Six contact rotors in a solar inverter's DC disconnector must snap over together. This rod joins them to the disc that a spring throws round.

- Datum: the disc's inner face. From there the rod passes 4.1 mm of disc, then six rotor hubs of 7.5 each, end to end.
- The hubs are 12 in outside diameter. Their passage follows the rod's section with 0.1 play, and must leave them at least 1 mm of wall.
- Stay in place lengthwise. The disc's face can have a recess of up to 17.2 x 5.3, 1.2 deep; an arbor ends 0.2 above that face.
- Carry 2 N m, which a hand can apply if the contacts stick.
- Neighbouring poles differ by up to 1000 V, so the rod must not conduct.
- The rotors are slid onto it from one end.
- Yearly need: 30,000.

A rod that drives six live poles has to insulate as well as twist, which rules out metal. I mould it in glass-filled, flame-retardant PA6, gated at the head so that the fibres lie along it.

The section is 8 mm square, so it drives without keys. Its corners are cut by 1.4. With full corners, the passage would leave only 0.3 of wall in a 12 mm hub; now 1.2 remains.

A bore of 4.4, cored from both ends and narrowing to 3.9 in the middle, keeps the sides about 2 mm thick, where a solid bar would sink. Even a round tube of 8 x 4.4, which fits inside this section, would see only 16 × 2000 × 8/(π × (8⁴ − 4.4⁴)) = 22 MPa.

The length of 49.1 covers the disc and all six hubs. A flat head, 16 x 5.2 x 1.2, drops into the disc's recess, and the arbor keeps it there. The other end is chamfered 0.5 to find the rotors.

The part in OpenSCAD (millimetres):

```openscad
// Switch rod. A hollow square along x, from the last rotor to its head, which the spring's arbor keeps in the indexing disc

$fn = 96;
eps = 0.01;

SWITCH_PLAY = 0.2;
SNAP_BOX = 20;
PARTITION_T = 2.5;
DECK = 7.5;
DECK_WALL = 1.6;
POLES = 6;
DISC_T = 2.2;
ROD = 8;
ROD_CORNER = 1.4;
ROD_BORE = 4.4;
ROD_HEAD = [16, 1.2];
ROD_CHAMFER = 0.5;
ROD_DRAFT = 0.55;
INDEXER_Z = SWITCH_PLAY + DISC_T - SNAP_BOX;
KNIFE_Z = (DECK + DECK_WALL) / 2;
DECKS = [for (k = [0 : POLES - 1]) -SNAP_BOX - PARTITION_T - DECK * (k + 1)];
ROD_LENGTH = INDEXER_Z - DECKS[POLES - 1] - KNIFE_Z + DECK / 2;
ROD_FLAT = ROD - 2 * ROD_CORNER;

module rod_section() {
    hull() {
        square([ROD, ROD_FLAT], center = true);
        square([ROD_FLAT, ROD], center = true);
    }
}

module rod_head() {
    square([ROD_HEAD[0], ROD_FLAT], center = true);
}

// Narrows from both ends to the middle
module rod_bore() {
    r = ROD_BORE / 2;
    waist = r - ROD_LENGTH / 2 * tan(ROD_DRAFT);
    rotate_extrude()
        polygon([
            [0, -eps],
            [r, -eps],
            [r, 0],
            [waist, ROD_LENGTH / 2],
            [r, ROD_LENGTH],
            [r, ROD_LENGTH + eps],
            [0, ROD_LENGTH + eps]
        ]);
}

rotate([90, 0, 90])
    difference() {
        union() {
            // The rod, chamfered at its foot
            hull() {
                linear_extrude(ROD_LENGTH)
                    offset(delta = -ROD_CHAMFER)
                        rod_section();
                translate([0, 0, ROD_CHAMFER])
                    linear_extrude(ROD_LENGTH - ROD_CHAMFER)
                        rod_section();
            }
            translate([0, 0, ROD_LENGTH - ROD_HEAD[1]])
                linear_extrude(ROD_HEAD[1])
                    rod_head();
        }
        rod_bore();
    }
```
